Please design the piece that joins a rover's steered leg to its steering shaft. Datum: the steering axis, z up from the underside of the fixed steering housing.

The leg's flat top is at z -39. It has a 58 mm hole, six M8 threads on a 64 mm radius at 0, 45, 135, 180, 225 and 315 degrees, and an 8 mm reamed hole at 270. The shaft's flange, 95.9 across, lies between z -16 and -2, with six M8 threads on 76 mm diameter from 30 degrees in steps of 60, open downward.

The housing has a stop groove, 11 wide and 6 deep, on a 64 mm radius. A 10 x 20 mm pin at 90 degrees must run in it. Nothing else may touch the housing.

Load: 490 N m of bending in any direction and 190 N m of steering torque, outdoors. Ten a year.

With 39 mm between leg and housing, and screws coming from both sides, a solid block is simplest. It is milled from 6061 in two set-ups.

The shaft's flange sits in a 96 mm recess, 14 deep, which centres it. Its six screws come from below in 10 mm deep counterbores, so they go in before the neck meets the leg. The worst one sees 2 × 490 / (6 × 0.038) = 4.3 kN, well below the preload of an M8.

The leg's screws lie outside that flange, on the 64 mm radius. A full disc there would be 148 mm across. Instead the body is 130 mm, with eight blended lobes. Six take leg screws, sunk 9 mm so that their heads clear the housing. The other two take the stop pin and the dowel.

The pin's hole is 13.5 deep, so the pin reaches 4.5 mm into the groove. A spigot 4 mm long centres the neck on the leg.

The model, in FreeCAD:

```python
"""Neck."""

import math
import FreeCAD as App
import Part
from FreeCAD import Vector

AXLE_Z = 300
FIT, LEAD_IN = 0.1, 0.5  # play of a spigot, taken off the shaft; chamfer of seats and spigots
CLEAR = {3: 3.4, 4: 4.5, 5: 5.5, 6: 6.6, 8: 9, 10: 11}
LEG_TOP = 539
HEAD_Z = 878
STOP_PIN = 10
NECK_D, NECK_GAP, LOBE_R, LOBE_CIRCLE, LOBE_BLEND = 130, 2, 10, 64, 5.5
NECK_FOOT, NECK_PILOT, NECK_SPIGOT = AXLE_Z + LEG_TOP - HEAD_Z, 58, 4
SHAFT_FLANGE = 96
SHAFT_FLANGE_T = 14
SHAFT_PCD = 76
Z = Vector(0, 0, 1)


def drilled(points, way, d, depth, counterbore):
    cutters = []
    for p in points:
        cutters.append(Part.makeCylinder(d / 2, depth, p, way))
        cutters.append(Part.makeCylinder(counterbore[0] / 2, counterbore[1], p, way))
    return cutters


def reamed(points, way, d, depth):
    core, deep = d - 0.2, depth + 1
    cutters = []
    for p in points:
        cutters.append(Part.makeCylinder(d / 2, depth, p, way))
        cutters.append(Part.makeCylinder(core / 2, deep - depth, p + way * depth, way))
        cutters.append(Part.makeCone(core / 2, 0, core / 2 * math.tan(math.radians(20)), p + way * deep, way))
    return cutters


def circle(r, angles, z=0):
    return [Vector(r * math.cos(math.radians(a)), r * math.sin(math.radians(a)), z) for a in angles]


NECK_SCREWS = (0, 45, 135, 180, 225, 315)

HOLES = (
    drilled(circle(LOBE_CIRCLE, NECK_SCREWS, -NECK_GAP), -Z, CLEAR[8], -NECK_GAP - NECK_FOOT, counterbore=(14, 9))
    + drilled(circle(SHAFT_PCD / 2, range(30, 360, 60), NECK_FOOT), Z, CLEAR[8], -NECK_GAP - SHAFT_FLANGE_T - NECK_FOOT, counterbore=(14, 10))
    + reamed([Vector(0, LOBE_CIRCLE, -NECK_GAP)], -Z, STOP_PIN, 13.5)
    + reamed([Vector(0, -LOBE_CIRCLE, NECK_FOOT)], Z, 8, 12)
)


def neck_outline(z):
    """Disc with eight lobes, blended into it by arcs."""
    disc_r = NECK_D / 2
    blend_circle = disc_r + LOBE_BLEND
    reach = LOBE_R + LOBE_BLEND
    # Angle between the centres of a lobe and of its blends, seen from the axis
    turn = math.degrees(math.acos((blend_circle**2 + LOBE_CIRCLE**2 - reach**2) / (2 * blend_circle * LOBE_CIRCLE)))
    edges = []
    for a in range(0, 360, 45):
        lobe, outer = circle(LOBE_CIRCLE, [a], z)[0], circle(LOBE_CIRCLE + LOBE_R, [a], z)[0]
        centres = circle(blend_circle, (a - turn, a + turn), z)
        feet = circle(disc_r, (a - turn, a + turn), z)
        tips = [lobe + (p - lobe) * (LOBE_R / reach) for p in centres]
        mids = []
        for p, foot, tip in zip(centres, feet, tips):
            way = (foot - p) + (tip - p)
            mids.append(p + way * (LOBE_BLEND / way.Length))
        between, following = circle(disc_r, (a + 22.5, a + 45 - turn), z)
        edges += [
            Part.Arc(feet[0], mids[0], tips[0]).toShape(),
            Part.Arc(tips[0], outer, tips[1]).toShape(),
            Part.Arc(tips[1], mids[1], feet[1]).toShape(),
            Part.Arc(feet[1], between, following).toShape(),
        ]
    return Part.Face(Part.Wire(edges))


top, r, c = -NECK_GAP, (NECK_PILOT - FIT) / 2, LEAD_IN
neck = neck_outline(NECK_FOOT).extrude(Z * (top - NECK_FOOT))

low = NECK_FOOT - NECK_SPIGOT
spigot = Part.makeCylinder(r, NECK_SPIGOT - c, Vector(0, 0, low + c))
spigot = spigot.fuse(Part.makeCone(r - c, r, c, Vector(0, 0, low)))
neck = neck.fuse(spigot).removeSplitter()

flange, floor = SHAFT_FLANGE / 2, top - SHAFT_FLANGE_T
neck = neck.cut(Part.makeCylinder(flange, SHAFT_FLANGE_T, Vector(0, 0, floor)))
neck = neck.cut(Part.makeCone(flange, flange + c, c, Vector(0, 0, top - c)))

for cutter in HOLES:
    neck = neck.cut(cutter)

result = neck.removeSplitter()
Part.show(result)
```
